- Closes the service opening over two small motors in a robot's forearm.
- Datum: middle of the opening's rear edge, on the flat seat round it; x towards the wrist.
- Opening: 237 mm long, 86 mm wide.
- Threads: six M4 in the seat, at x = −10, 96 and 228, 49 mm to each side of the middle.
- The nearest motor lies 5 mm below the seat; its 7 mm cable leaves its rear end at x = 120, 32 mm below the seat.
- A raised flange begins at x = 240. The seat follows the forearm's edge: about 114 mm wide at x = 30, 122 at x = 175 and 117 at the flange.
- The forearm passes close to workpieces, so nothing should catch. Stay within 20 mm of the seat.
- Spatter and dust; no load but knocks.
- 30 a year.

A flat plate would leave only 5 mm over the motor, too little for the 7 mm cable if its slack strays there. The lid is therefore a shallow tray: 11 mm thick at the rim and hollowed by 7.5 mm over 221 × 80 mm, which leaves a 3.5 mm skin and gives the cable 12.5 mm. It is printed in PA12, since a mould would cost far more than 30 lids a year.

The outline widens from 112 to about 121 mm, narrows again to 114 and follows the forearm's edge, so no ledge stands out. The outer rim is rounded by 3.5 mm to slide off a workpiece. The screws seat on 4 mm of material at the bottom of slots that open to the side, which keeps the heads below the surface and lets dust fall out.

At the wrist end the lid overlaps the opening by only 2 mm, because the flange follows at once. Dust will find that edge first.

CAD program (FreeCAD, mm):

```python
"""Forearm lid, in the forearm's coordinates: x runs from the elbow towards the wrist, and the lid's outside looks to -y. The brief's datum lies at (772, -112, 0)."""

import math
import FreeCAD as App
import Part
from FreeCAD import Vector

WRIST_X = 1035
FOREARM_LID_Y = -112
CLEARANCE = {3: 3.4, 4: 4.5, 5: 5.5, 6: 6.6, 8: 9, 10: 11, 12: 13.5, 16: 17.5}


def rectangle(x0, x1, z0, z1, r):
    return [(x0, z0, r), (x1, z0, r), (x1, z1, r), (x0, z1, r)]


def outline(points, y):
    """A face at y through rounded corners (x, z, radius)."""
    spots, runs = [Vector(x, y, z) for x, z, r in points], []
    for k, (at, corner) in enumerate(zip(spots, points)):
        size = corner[2]
        back = (spots[k - 1] - at).normalize()
        on = (spots[(k + 1) % len(spots)] - at).normalize()
        half = back.getAngle(on) / 2
        leg = size / math.tan(half)
        crown = at + (back + on).normalize() * (size / math.sin(half) - size)
        runs.append((at + back * leg, crown, at + on * leg))
    edges = []
    for (start, crown, end), following in zip(runs, runs[1:] + runs[:1]):
        edges.append(Part.Arc(start, crown, end).toShape())
        if (following[0] - end).Length > 1e-6:
            edges.append(Part.LineSegment(end, following[0]).toShape())
    return Part.Face(Part.Wire(edges))


def prism(points, low, high):
    """An outline extruded from low to high, measured outwards (to -y) from the lid's inner face."""
    return outline(points, FOREARM_LID_Y - low).extrude(Vector(0, low - high, 0))


FOREARM_LID_SCREWS = [Vector(x, FOREARM_LID_Y, z) for x in (762, 868, 1000) for z in (-49, 49)]


def make_forearm_lid():
    shape = [(744, -56, 18), (880, -57, 200), (945, -61, 250), (WRIST_X - 24, -57, 4),
             (WRIST_X - 24, 57, 4), (945, 61, 250), (880, 57, 200), (744, 56, 18)]
    lid = prism(shape, 0, 11)
    rim = [e for e in lid.Edges if e.CenterOfMass.y < FOREARM_LID_Y - 11 + 0.01]
    lid = lid.makeFillet(3.5, rim)
    lid = lid.cut(prism(rectangle(772, WRIST_X - 42, -40, 40, 12), 0, 7.5))
    for at in FOREARM_LID_SCREWS:
        z0, z1 = sorted((at.z - math.copysign(4.5, at.z), at.z + math.copysign(20, at.z)))
        lid = lid.cut(prism(rectangle(at.x - 4.5, at.x + 4.5, z0, z1, 4), 4, 12))
    for at in FOREARM_LID_SCREWS:
        lid = lid.cut(Part.makeCylinder(CLEARANCE[4] / 2, 4, at, Vector(0, -1, 0)))
    return lid


result = make_forearm_lid()
Part.show(result)
```
